Design the needle that opens and shuts the paint orifice of a spray gun. Distances run rearward from the nozzle's tip, with the needle shut.

- Nozzle: 1.3 mm orifice, 2.5 mm long, opening into a 60° conical seat.
- Packing: 3.5 mm bore, from 42 to 45.5 mm. A nut with a 3.7 mm bore follows, to 62.5 mm.
- A collar is carried on the needle: 3.5 mm bore from 67.7 to 75.7 mm, then 4.4 mm bore to 99.7 mm. The trigger pulls it rearward with up to 265 N; a spring pushes it forward with 17 to 21 N.
- The spring, 4.4 mm inside, surrounds the needle behind the collar.
- Full stroke is 3.5 mm, ended by the floor of the fluid knob, which the needle strikes. At full flow this floor is at 136.5 mm; the knob screws in to shorten the stroke.
- It is fitted and removed from the rear.
- Wetted by paint, ketones and esters.
- 20,000 a year.

The pull of 265 N is far more than a light press fit should carry, so the needle has a shoulder: its tail is 4 mm, and the collar pushes against the step at 75.7 mm. The step's 2.8 mm² sees 265 / 2.8 = 95 MPa. The spring's 21 N is left to a 3.525 mm seat, 0.025 mm over the collar's bore.

Ahead of that the shank is 3.47 mm, so it slides through the packing and the collar passes over it freely.

A 60° cone shuts on the nozzle's seat. In front of it a slim point, 1.2 mm tapering to 0.8 mm, reaches through the orifice to the tip and meters the paint as it withdraws. At full stroke it is 1 mm clear of the orifice.

The length is 133 mm, which leaves the 3.5 mm stroke before the floor. The needle is 303 stainless, turned and then ground on point, shank, seat and shoulder.

The part in OpenSCAD (millimetres):

```openscad
// Needle.

$fn = 96;

// The length of a point of that angle.
function cone(d, angle = 118) = d / 2 / tan(angle / 2);

NEEDLE_STROKE = 3.5;
GRIP = 0.03;
HEAD_FRONT = -9;
NOZZLE_TIP = -15.5;
NOZZLE_BORE = 1.3;
ORIFICE = 2.5;
SEAT_ANGLE = 60;
ROD_D = 3.5;
NEEDLE_TAIL = 4;
COLLAR_GRIP = 0.025;
NEEDLE_SHANK = ROD_D - GRIP;
NEEDLE_X = HEAD_FRONT + NOZZLE_TIP;  // its point ends flush with the nozzle; it meters the paint and clears the orifice
NEEDLE_POINT = [
    [0.8, 0],
    for (d = [1.2, 2.3]) [d, ORIFICE + cone(d - NOZZLE_BORE, SEAT_ANGLE)],
    [NEEDLE_SHANK, 7]
];
COLLAR_X = 43.2;
COLLAR_SEAT = 8;
KNOB_X = 98.5;
KNOB_FLOOR = 13.5;
NEEDLE_LENGTH = KNOB_X + KNOB_FLOOR - NEEDLE_STROKE - NEEDLE_X;
SHOULDER = COLLAR_X + COLLAR_SEAT - NEEDLE_X;  // the collar is pressed home against it, and the trigger's pull goes through it
NEEDLE = [
    each NEEDLE_POINT,
    [NEEDLE_SHANK, SHOULDER - COLLAR_SEAT + 0.5],
    [ROD_D + COLLAR_GRIP, SHOULDER - COLLAR_SEAT + 1],
    [ROD_D + COLLAR_GRIP, SHOULDER],
    [NEEDLE_TAIL, SHOULDER],
    [NEEDLE_TAIL, NEEDLE_LENGTH - 0.4],
    [NEEDLE_TAIL - 0.8, NEEDLE_LENGTH]
];

rotate_extrude()
    polygon([[0, 0], for (p = NEEDLE) [p[0] / 2, p[1]], [0, NEEDLE_LENGTH]]);
```
